Design the small gear for a two-stage reduction; the same gear serves both stages. A robot has two such drives, so we need four a year.

It meshes with a nylon wheel of 36 teeth, module 0.5, 20° pressure angle and profile shift -0.4, at 11.5 mm centres. Each stage reduces 3.6 to 1.

It sits on a knurled steel seat of 2.05 mm diameter. Measured from the seat's inner end, the wheel's teeth lie from 0.3 to 3.3 mm in one stage and from 1.2 to 4.2 mm in the other. The shafts float 0.4 mm endways. In the tighter place there is 5.5 mm to the next plate, and a 0.3 mm washer must fit in that.

The worst tooth load is 9.4 N, at motor stall. Top speed is 8,000 rpm, with a little grease.

The ratio of 3.6 against 36 teeth sets 10 teeth. So few would be undercut by a standard hob setting, so I shift the profile outward by 0.4 module, close to the 0.41 that clears undercut. The wheel's shift of -0.4 keeps the centres at 11.5 mm. The tip is 6.4 mm across, and about 1.1 mm of wall is left between tooth root and bore.

The material is acetal, turned and hobbed from bar. It runs well on nylon with little grease. At 9.4 N on the wheel's 3 mm face, the tooth root sees about 21 MPa.

I make it 5 mm long. That covers the wheel's teeth in both places, to within 0.1 mm when both shafts float apart, and gives the press fit a longer grip, and with the washer it still leaves 0.2 mm to the plate. The 2 mm bore is 0.05 mm tight on the knurl, with a 0.3 mm lead-in at one end.

The part in FreeCAD (millimetres):

```python
"""Pinion. z runs inward along the shaft: z = 0 is the outer end, and the lead-in at z = 5 lies at the seat's inner end."""

import math
import FreeCAD as App
import Part
from FreeCAD import Vector

MODULE, PRESSURE_ANGLE, SHIFT, BACKLASH = 0.5, 20, 0.4, 0.04
PINION_TEETH = 10
PINION_W, PINION_BORE = 5, 2
LEAD_IN = 0.3


def polar(radius, angle):
    return Vector(radius * math.cos(math.radians(angle)), radius * math.sin(math.radians(angle)), 0)


def arc(radius, start, size):
    return Part.Arc(polar(radius, start), polar(radius, start + size / 2), polar(radius, start + size)).toShape()


def spline(points):
    curve = Part.BSplineCurve()
    curve.interpolate(points)
    return curve.toShape()


def tip_d(teeth, shift):
    return MODULE * (teeth + 2 + 2 * shift)


def gear_outline(teeth, shift):
    """Involute teeth, the first of them on +X."""
    alpha = math.radians(PRESSURE_ANGLE)
    base, tip = MODULE * teeth / 2 * math.cos(alpha), tip_d(teeth, shift) / 2
    root = tip - 2.25 * MODULE

    def involute(angle):
        return math.tan(angle) - angle

    half = (math.pi / 2 + 2 * shift * math.tan(alpha) - BACKLASH / MODULE) / teeth + involute(alpha)
    radii = [base + (tip - base) * k / 4 for k in range(5)]
    flank = [(r, math.degrees(half - involute(math.acos(base / r)))) for r in radii]
    foot, step = flank[0][1], 360 / teeth
    edges = []
    for middle in (k * step for k in range(teeth)):
        edges += [
            Part.makeLine(polar(root, middle - foot), polar(base, middle - foot)),
            spline([polar(r, middle - angle) for r, angle in flank]),
            arc(tip, middle - flank[-1][1], 2 * flank[-1][1]),
            spline([polar(r, middle + angle) for r, angle in reversed(flank)]),
            Part.makeLine(polar(base, middle + foot), polar(root, middle + foot)),
            arc(root, middle + foot, step - 2 * foot),
        ]
    return Part.Face(Part.Wire(edges))


pinion = gear_outline(PINION_TEETH, SHIFT).extrude(Vector(0, 0, PINION_W))
pinion = pinion.cut(Part.makeCylinder(PINION_BORE / 2, PINION_W))
pinion = pinion.cut(
    Part.makeCone(PINION_BORE / 2, PINION_BORE / 2 + LEAD_IN, LEAD_IN, Vector(0, 0, PINION_W - LEAD_IN))
)

result = pinion
Part.show(result)
```
